- Holds a spherical roller bearing in a balancer's eye and keeps grease in and dust out. Each balancer has two such eyes.
- Datum: the eye's machined face.
- Bearing: sealed on both sides, 72 mm outside; its outer ring's face lies 6 mm below the datum. Its inner ring turns and tilts and must not be touched.
- A 44 mm round part stands beside the inner ring, in the cover's mouth. In one eye it is a spacer, which has 0.5 mm of play all round its pin and comes out through the cover. In the eye with the pocket it is a cap, which is screwed to the pin after the cover is on, has 0.75 mm of play all round its screw until that is tight, and ends level with the datum.
- Threads in the eye: four M5 on an 86 mm circle.
- Room: one of the eyes has a pocket 99 mm across and 10 mm deep round the cover.
- Side thrust: below 500 N (estimate).
- 800 a year.

Everything here is round, so I turn the cover from thick S355 tube, which already has most of the hole.

A 71.8 mm spigot enters the eye's bore, in front of the bearing, and reaches 5.8 mm down, 0.2 mm short of the outer ring. The flange therefore always sits flat on the eye, and the ring can creep no further than that gap. Only the spigot's rim goes so deep. Inside a 64 mm circle the face stands 1.8 mm back, clear of the inner ring when it tilts.

The mouth is 46 mm, 1 mm from the moving 44 mm part all round when that is centred. That is narrow enough to hold grease and wide enough for about 2° of tilt. The loose spacer can hang 0.5 mm low and then touches the mouth at about 1°, but it gives way and doesn't jam. The cap can't give way once its screw is tight. Clamped 0.75 mm off centre, it would leave a gap of 0.25 mm and touch at about 0.7°, so it must be centred in the mouth before its screw is tightened.

The flange is 98 mm across and 4 mm thick, so it fits the 99 mm pocket. Four 5.5 mm holes take the M5 screws, which share at most 125 N each.

The model, in build123d:

```python
"""Eye cover."""

import math
from collections import namedtuple
from build123d import *

CLEAR = {3: 3.4, 4: 4.5, 5: 5.5, 6: 6.6, 8: 9, 10: 11, 12: 13.5, 16: 17.5, 20: 22, 24: 26}
Ring = namedtuple("Ring", "circle count screw")
ROD_EYE_WIDTH = 40
BEARING_D = 72
BEARING_WIDTH = 28
EYE_COVER_D, EYE_COVER_THICK, EYE_COVER_RING, EYE_MOUTH = 98, 4, Ring(86, 4, 5), 46
X, Y, Z = Vector(1, 0, 0), Vector(0, 1, 0), Vector(0, 0, 1)
CUT = Mode.SUBTRACT


def polar(r, angle, centre=(0, 0)):
    return centre[0] + r * math.cos(math.radians(angle)), centre[1] + r * math.sin(math.radians(angle))


def around(ring):
    """The places of a ring of screws, which straddle the x axis."""
    return [polar(ring.circle / 2, (k + 0.5) * 360 / ring.count) for k in range(ring.count)]


def face(origin, out):
    """A working plane that looks along out; its x is the piece's X, or Y on a face that looks along X."""
    out = Vector(out).normalized()
    across = Y if abs(out.X) > 0.99 else X
    return Plane(origin, x_dir=across - out * across.dot(out), z_dir=out)


def level(z, way=1):
    return face((0, 0, z), Z * way)


def turned(profile, plane=Plane.XY, mode=Mode.ADD):
    """Revolves (radius, height) corners about the plane's normal; a third number rounds that corner."""
    return revolve(outline(profile, Plane(plane.origin, x_dir=plane.x_dir, z_dir=-plane.y_dir)), Axis(plane.origin, plane.z_dir), mode=mode)


def outline(points, plane=Plane.XY):
    """A sketch of straight sides through (x, y) corners; a third number rounds that corner."""
    area = sum(a[0] * b[1] - a[1] * b[0] for a, b in zip(points, [*points[1:], points[0]]))
    with BuildSketch(plane, mode=Mode.PRIVATE) as sketch:
        Polygon(*[p[:2] for p in (points if area > 0 else points[::-1])], align=None)
        for x, y, r in (p for p in points if len(p) > 2):
            fillet(sketch.vertices().sort_by_distance((x, y, 0))[0], r)
    return sketch.sketch


Hole = namedtuple("Hole", "kind plane points d depth pitch above")
HOLES = []  # the hole table of the pieces built so far


def sunk(hole, profile):
    """Cuts a hole of that (radius, height) profile at each of its points, and enters it in the hole table."""
    HOLES.append(hole)
    tool = turned(profile, mode=Mode.PRIVATE)
    add([hole.plane * Pos(x, y) * tool for x, y in hole.points], mode=CUT)


def plain(kind, plane, points, d, depth, pitch=0, above=0):
    sunk(Hole(kind, plane, points, d, depth, pitch, above), [(0, above), (d / 2, above), (d / 2, -depth), (0, -depth)])


def drilled(plane, points, d, depth, above=0):
    """Holes through a wall."""
    plain("through", plane, points, d, depth, above=above)


BEARING_SINK = (ROD_EYE_WIDTH - BEARING_WIDTH) / 2
EYE_COVER = [(EYE_MOUTH / 2, 2 - BEARING_SINK), (BEARING_D / 2 - 4, 2 - BEARING_SINK), (BEARING_D / 2 - 4, 0.2 - BEARING_SINK), (BEARING_D / 2 - 0.6, 0.2 - BEARING_SINK),
             (BEARING_D / 2 - 0.1, 1 - BEARING_SINK), (BEARING_D / 2 - 0.1, 0), (EYE_COVER_D / 2, 0), (EYE_COVER_D / 2, EYE_COVER_THICK - 0.5), (EYE_COVER_D / 2 - 0.5, EYE_COVER_THICK),
             (EYE_MOUTH / 2, EYE_COVER_THICK)]

with BuildPart() as cover:
    turned(EYE_COVER)
    drilled(level(EYE_COVER_THICK), around(EYE_COVER_RING), CLEAR[EYE_COVER_RING.screw], EYE_COVER_THICK)

result = cover.part
```
